Both cheeks of a robot's wrist fork need closing, and I want one cover that fits either. That makes 600 a year. Datum: the bend axis and the cheek's flat outer face; x runs forward.

The cheek is 78 mm high and ends in a round of radius 52 about the axis. Its open pocket starts at x = -165. M4 threads: (-140, ±33.5), (-70, ±33.5), (46.5, 0), and at radius 46.5, ±50°.

Right side: two belt pulleys, 33 mm across, at x = 0 and -125, stand 13 mm out. Left side: a round cable cassette, 83 mm across, stands 1 mm out, its cap, which is 79 mm across and turns with the wrist, 2 mm, and the screws on that cap 3.7 mm. Screw heads at (-49, ±10) stand 7 mm out. Plugs at x = -90, 28 mm wide, stand 1.2 mm out with their saddle.

The arm goes into press dies, so keep within 25 mm of the cheek. Oil, dust and knocks.

To serve both sides, the cover must be symmetrical about its long axis and clear whatever either cheek carries. I cast it in A356 in sand; the raised shapes draw straight out of the mould.

The base is 5 mm thick and follows the cheek 0.5 mm inside its edge, starting at x = -174 to cover the pocket.

A hollow rib runs over the belt. It is 19 mm high with a 4 mm roof, so 15 mm are free over pulleys that stand 13 mm out. The same rib clears the screw heads and plugs on the left. Round the axis a lower boss, 12 mm high, gives room over the cassette's cap. A recess, 84.5 mm across and 3 deep, is machined inside for the cassette's rim and the edge of its cap, which it clears by 1 mm.

Seven M4 button-head screws hold it. Their low heads and the rounded tops of rib and boss leave little to catch in a die. The base's own top edge would catch if it were left square, so it is rounded by 1 mm.

Metal on metal, the joint would let oil creep in between cover and cheek. So the cover's flat face is milled, in one clamping with the recess, and left bare, and is screwed down on a thin film of liquid gasket all round the pocket. The film runs inside the screw holes, where at least 2 mm of face are left, so that no oil gets in past the screws either. The pattern has 2 mm more on that face for the cutter. The fork's designer is asked to mill the cheek's face too, and to keep paint off it. Whenever the cover comes off, the film is scraped away and renewed.

The model, in build123d:

```python
"""Side cover. Its flat face is milled, and sealed to the cheek with liquid gasket, which isn't drawn."""

import math
from functools import cache
from typing import NamedTuple
from build123d import *

THREADS = {3: (0.5, 5.5, 2.5, 3.4, 6.5), 4: (0.7, 7, 3, 4.5, 8), 5: (0.8, 8.5, 4, 5.5, 9.5), 6: (1, 10, 5, 6.6, 11),
           8: (1.25, 13, 6, 9, 14), 10: (1.5, 16, 8, 11, 18), 12: (1.75, 18, 10, 13.5, 20)}
WASHERS = {6: (6.4, 12, 1.6), 8: (8.4, 16, 1.6)}  # ISO 7089: bore, outside, thickness


class Bolts(NamedTuple):
    """A set of screws, given on the joint face. grip: from that face up to the seats of their heads or washers; sunk: depth of their counterbores."""
    size: int
    length: int
    spots: list
    grip: float
    sunk: float = 0
    kind: str = "ISO4762"
    washer: bool = False

    @property
    def counterbore(self):
        return WASHERS[self.size][1] + 0.5 if self.washer else THREADS[self.size][4] + (self.kind == "ISO7380")

    @property
    def thread(self):
        return self.length - self.grip + 2 * THREADS[self.size][0]

    @property
    def drilled(self):
        return self.thread + 3 * THREADS[self.size][0]


def polar(r, angle):
    return r * math.cos(math.radians(angle)), r * math.sin(math.radians(angle))


def flanks(*spots):
    """Each spot and its twin across the x axis."""
    return [(x, side * y) for x, y in spots for side in (1, -1)]


def surface(z, way=1, at=Plane.XY):
    """The plane at height z on `at`, looking up (1) or down (-1)."""
    return Plane(at.origin + at.z_dir * z, x_dir=at.x_dir * way, z_dir=at.z_dir * way)


FOREARM = 650
FOREARM_SIDE = [(375, 62), (425, 45), (500, 39)]  # distance forward from a point that lies FOREARM behind the bend axis, half height: the forearm's flats above and below
CHEEK_R = 52
PULLEY_TEETH = 18
BELT_PITCH = 5
BELT_L = 340
BEND_MOTOR_Y = FOREARM - (BELT_L - PULLEY_TEETH * BELT_PITCH) / 2
CHEEK_Y, CHEEK_T, CHEEK_WALL = 476, 5, 4  # side cover
CHEEK_RIB, CHEEK_BOSS = (19, 24), (12, 39)  # its rib and its round boss: height, half width
CHEEK_RECESS = (84.5, 3)  # for the cassette
CHEEK_BOLTS = Bolts(4, 12, flanks((-140, 33.5), (-70, 33.5), polar(46.5, 50)) + [(46.5, 0)], CHEEK_T - 0.5, 0.5, "ISO7380")
UP = (Align.CENTER, Align.CENTER, Align.MIN)


def chamfered(points):
    """An outline of (diameter, z); a third number breaks that corner."""
    out = []
    for k, (d, z, *size) in enumerate(points):
        for d2, z2, *_ in (points[k - 1], points[(k + 1) % len(points)]) if size else ():
            part = size[0] / math.hypot((d2 - d) / 2, z2 - z)
            out.append((d + (d2 - d) * part, z + (z2 - z) * part))
        if not size:
            out.append((d, z))
    return out


def polygon(points, at=Plane.XY, radius=0):
    turn = sum(a[0] * b[1] - a[1] * b[0] for a, b in zip(points, points[1:] + points[:1]))
    with BuildSketch(at) as sketch:
        Polygon(*(points if turn > 0 else points[::-1]), align=None)
        if radius:
            fillet(sketch.vertices(), radius)
    return sketch.sketch


def rounded(width, height, radius, at=Plane.XY, centre=(0, 0)):
    with BuildSketch(at) as sketch:
        with Locations(centre):
            RectangleRounded(width, height, radius)
    return sketch.sketch


def turned(points, at=Plane.XY, mode=Mode.ADD):
    """Revolves an outline of (diameter, z) about the z axis of `at`."""
    half = polygon([(d / 2, z) for d, z in chamfered(points)], Plane(at.origin, x_dir=at.x_dir, z_dir=-at.y_dir))
    revolve(half, Axis(at.origin, at.z_dir), mode=mode)


def rod(d, start, end, at=Plane.XY, spots=((0, 0),), mode=Mode.ADD):
    with Locations(*(at.location * Pos(x, y, min(start, end)) for x, y in spots)):
        Cylinder(d / 2, abs(end - start), align=UP, mode=mode)


def drill(at, spots, d, depth):
    rod(d, -depth, 0, at, spots, Mode.SUBTRACT)


def clear(bolts, at):
    """The clearance holes and counterbores for a set of screws, over the joint face `at`."""
    rod(THREADS[bolts.size][3], 0, bolts.grip, at, bolts.spots, Mode.SUBTRACT)
    if bolts.sunk:
        rod(bolts.counterbore, bolts.grip, bolts.grip + bolts.sunk, at, bolts.spots, Mode.SUBTRACT)


def keyhole(start, half, radius, corner, at):
    """A cheek's outline about the bend axis: a strip from x = start - FOREARM that runs into a round end."""
    with BuildSketch(at) as sketch:
        Circle(radius)
        with Locations((start - FOREARM, 0)):
            Rectangle(FOREARM - start, 2 * half, align=(Align.MIN, Align.CENTER))
        fillet(sketch.vertices().group_by(Axis.X)[0], corner)
        fillet([v for v in sketch.vertices() if abs(abs(v.Y) - half) < 0.01 and v.X > -radius], 30)
    return sketch.sketch


def side_cover_outline(z, inset=0):
    return keyhole(CHEEK_Y + inset, FOREARM_SIDE[-1][1] - 0.5 - inset, CHEEK_R - 0.5 - inset, 25 - inset, Plane.XY.offset(z))


def side_rib(z, inset):
    """The rib over the belt, which ends round the bend axis."""
    half = CHEEK_RIB[1] - inset
    length = FOREARM - BEND_MOTOR_Y + 2 * half + 2
    return rounded(length, 2 * half, half - 2, Plane.XY.offset(z), (half - length / 2, 0))


@cache
def side_cover_skin():
    height, radius = CHEEK_BOSS
    with BuildPart() as rib:
        loft([side_rib(CHEEK_T, -2), side_rib(CHEEK_RIB[0], 3)], ruled=True)
        fillet(rib.edges().group_by(Axis.Z)[-1], 3)
    with BuildPart() as skin:
        loft([side_cover_outline(0), side_cover_outline(CHEEK_T, 0.3)], ruled=True)
        fillet(skin.edges().group_by(Axis.Z)[-1], 1)  # the base's top edge
        turned([(0, CHEEK_T), (2 * radius + 4, CHEEK_T), (2 * radius, height), (0, height)])
        fillet(skin.edges().group_by(Axis.Z)[-1], 3)
        add(rib.part)
    return skin.part


@cache
def side_cover_room():
    height, radius = CHEEK_BOSS
    with BuildPart() as room:
        loft([side_rib(0, 1.5), side_rib(CHEEK_RIB[0] - CHEEK_WALL, 6.5)], ruled=True)
        turned([(0, 0), (2 * radius - 2, 0), (2 * (radius - CHEEK_WALL), height - CHEEK_WALL), (0, height - CHEEK_WALL)])
    return room.part


with BuildPart() as cover:
    add(side_cover_skin())
    add(side_cover_room(), mode=Mode.SUBTRACT)
    drill(surface(0, -1), [(0, 0)], *CHEEK_RECESS)
    clear(CHEEK_BOLTS, Plane.XY)

result = cover.part
```
